- Ties together the two side plates of a model helicopter's tail case, behind the tail rotor's shaft.
- Each plate carries one of that shaft's bearings. This part must help to hold the plates in line within 0.05 mm.
- Plates: 2.5 mm thick, inner faces 33 mm apart. Each has a round recess in its inner face, 5.5 mm in diameter and 1.2 mm deep, with a 3.4 mm hole through its floor.
- A roller post ahead of the shaft locates the plates in the same way, with the same play.
- Screws come from outside, M3, and must not work loose at more than 11,000 rpm.
- Tail thrust along the shaft: up to 45 N.
- 1,000 a year.

Screws in clearance holes would let the plates shift, so the standoff locates them by its ends. Each end has a turned pilot of 5.46 mm, which leaves 0.04 mm of play in the recess. Centred, the plates can then move 0.04 mm against each other at most.

The pilots seat on the recess floors, which makes the part 35.4 mm long. The 6 mm body stops 0.3 mm short of each plate, so only the pilots' ends set the spacing.

The M3 threads, 9 mm deep, start behind the pilots. A 3.4 mm counterbore, 1.2 mm deep, leads to them. The screw is therefore free over the plate's whole thickness and can stretch, which helps it to stay tight. Medium threadlocker on its thread keeps it from turning.

It is sawn from 6061-T6 bar, a pilot is turned on each end, and the ends are counterbored and tapped. It stays bare, as anodising would take up some of the pilots' play.

The part in CadQuery (millimetres):

```python
"""Tail standoff."""

import cadquery as cq

CLEAR = 3.4
TAPPED = 9
SPACER_D = 6
TAIL_INSIDE = 16.5
STANDOFF_PILOT = 5.5  # roller post and standoff sit in recesses of both plates, and keep the tail bearings in line
PILOT_DEPTH = 1.2
PILOT_PLAY = 0.04
PILOT_LEAD = 0.3
PILOT_END, PILOT_ROOT = TAIL_INSIDE + PILOT_DEPTH, TAIL_INSIDE - PILOT_LEAD  # a pilot seats on its end, with its shoulder clear of the plate
r = (STANDOFF_PILOT - PILOT_PLAY) / 2
STANDOFF_END = [
    (0, PILOT_END),
    (r - PILOT_LEAD, PILOT_END),
    (r, PILOT_END - PILOT_LEAD),
    (r, PILOT_ROOT),
    (SPACER_D / 2, PILOT_ROOT),
]
TAIL_STANDOFF = [*STANDOFF_END, *[(r, -z) for r, z in STANDOFF_END[::-1]]]

d = 3

post = (
    cq.Workplane("XZ")
    .polyline(TAIL_STANDOFF)
    .close()
    .revolve(360, (0, 0, 0), (0, 1, 0))
)
for end in (">Z", "<Z"):
    post = (
        post.faces(end)
        .workplane(origin=(0, 0, 0))
        .cboreHole(d, CLEAR, PILOT_DEPTH, PILOT_DEPTH + TAPPED)
    )

result = post
```
